A robot vacuum's front roller has to beat dust out of carpet and brush it off hard floors, and its soft body is to be designed round a 6 mm steel shaft and two bought strips of nylon bristle. The shaft's axis runs 16 mm above the floor, parallel to a second roller of 32 mm diameter that is 33 mm away and turns the other way; the housing leaves 16.2 mm of radius, and a length from 81 mm right to 86 mm left of the robot's middle. Each strip is 161 mm long, with a foot 3.2 mm wide and 2 mm high, a bristle row 1.5 mm thick, and 9.5 mm from the foot's underside to the tips. It turns at 1,200 rpm with up to 0.12 N m, picks up water and grit, and 300,000 are needed a year.

EPDM stays flexible and isn't harmed by water, and it can be moulded straight over both strips and the shaft, which is primed so that the rubber bonds. Nothing then has to be glued or threaded in afterwards.

The body is a sleeve 18 mm across and 161 mm long, the length of the strips. Everything that sweeps ends at a radius of 16 mm. That just reaches the floor and leaves 1 mm to the second roller.

The strips lie opposite each other with their feet 6.5 mm from the axis, which brings the tips to 16 mm. Rubber closes over the wide foot and locks it. A ridge 6 mm thick supports the bristles out to 11 mm, so 5 mm of them is free to bend.

Between the strips stand two rubber vanes, 7 mm high and about 2 mm thick. Each is a shallow chevron, offset by 10 mm between middle and ends. It therefore meets the floor bit by bit instead of slapping down along its whole length.

CAD program (build123d, mm):

```python
"""Bristle roller. Its axis is z, with z = 0 at the robot's middle and +z toward the robot's left."""

import math
from build123d import *

def polar(r, angle, at=(0, 0)):
    return at[0] + r * math.cos(math.radians(angle)), at[1] + r * math.sin(math.radians(angle))


DRAFT, TALL_DRAFT = 1, 0.6
ROLLER_D = 32
ROLLER_X0 = -76
ROLLER_X1 = 85


def disc(d, *at):
    with BuildSketch() as s:
        with Locations(*(at or [(0, 0)])):
            Circle(d / 2)
    return s.sketch


def poly(points, r=0):
    area = sum(a[0] * b[1] - a[1] * b[0] for a, b in zip(points, [*points[1:], points[0]]))
    with BuildSketch() as s:
        Polygon(*(points if area > 0 else points[::-1]), align=None)
        if r:
            fillet(s.vertices(), r)
    return s.sketch


def rect(x0, x1, y0, y1, r=0):
    return poly([(x0, y0), (x1, y0), (x1, y1), (x0, y1)], r)


def oblong(w, h, r=0, at=(0, 0)):
    return rect(at[0] - w / 2, at[0] + w / 2, at[1] - h / 2, at[1] + h / 2, r)


def merged(sketches):
    return Sketch() + list(sketches)


def around(sketch, count, start=0):
    return merged(Rot(Z=start + 360 * k / count) * sketch for k in range(count))


def facing(bearing):
    """A plane through the roller's axis, whose z points outward at that angle from -y and whose y runs along the axis."""
    return Plane((0, 0, 0), x_dir=(*polar(1, bearing), 0), z_dir=(*polar(1, bearing - 90), 0))


FRONT = facing(0)
REAR = facing(180)


def prism(sketch, z0, z1, draft=None, on=Plane.XY):
    """The sketch at z0, extruded to z1. Over more than 3 it narrows by the mould's draft."""
    if draft is None:
        draft = 0 if abs(z1 - z0) <= 3 else DRAFT if abs(z1 - z0) <= 20 else TALL_DRAFT
    way, solids = on.z_dir * (z1 - z0), []
    for face in (on.offset(z0) * sketch).faces():
        solid = Solid.extrude(face, way)
        if draft:
            walls = [f for f in solid.faces() if abs(f.normal_at().dot(on.z_dir)) < 0.5]
            solid = solid.draft(walls, Plane(on.offset(z0).origin, z_dir=way), draft)
        solids.append(solid)
    return Part() + solids


def pad(sketch, z0, z1, draft=None, on=Plane.XY):
    add(prism(sketch, z0, z1, draft, on))


def rod(d, z0, z1, *at, on=Plane.XY):
    pad(disc(d, *at), z0, z1, 0, on)


def keep(solid):
    add(solid, mode=Mode.INTERSECT)


def strip_section():
    """A strip brush: its wide root is moulded into the roller, and its bristles reach as far as the vanes."""
    return rect(6.5, 8.5, -1.6, 1.6) + rect(8, ROLLER_D / 2, -0.75, 0.75)


bristles = True

middle = (ROLLER_X0 + ROLLER_X1) / 2
chevron = poly([(x + side * 1.2, z) for side in (1, -1) for x, z in [(-5, ROLLER_X0 + 1), (5, middle), (-5, ROLLER_X1 - 1)][::side]])
with BuildPart() as sleeve:
    rod(18, ROLLER_X0, ROLLER_X1)
    for on in (FRONT, REAR):
        pad(chevron, 4, ROLLER_D / 2 + 1, 2, on)
    if not bristles:
        pad(oblong(ROLLER_D + 2, 1.6), ROLLER_X0 + 1, ROLLER_X1 - 1, 0)
    else:
        pad(oblong(22, 6), ROLLER_X0, ROLLER_X1, 0)
    keep(prism(disc(ROLLER_D) - disc(6) - (around(strip_section(), 2) if bristles else []), ROLLER_X0, ROLLER_X1, 0))

result = sleeve.part
```
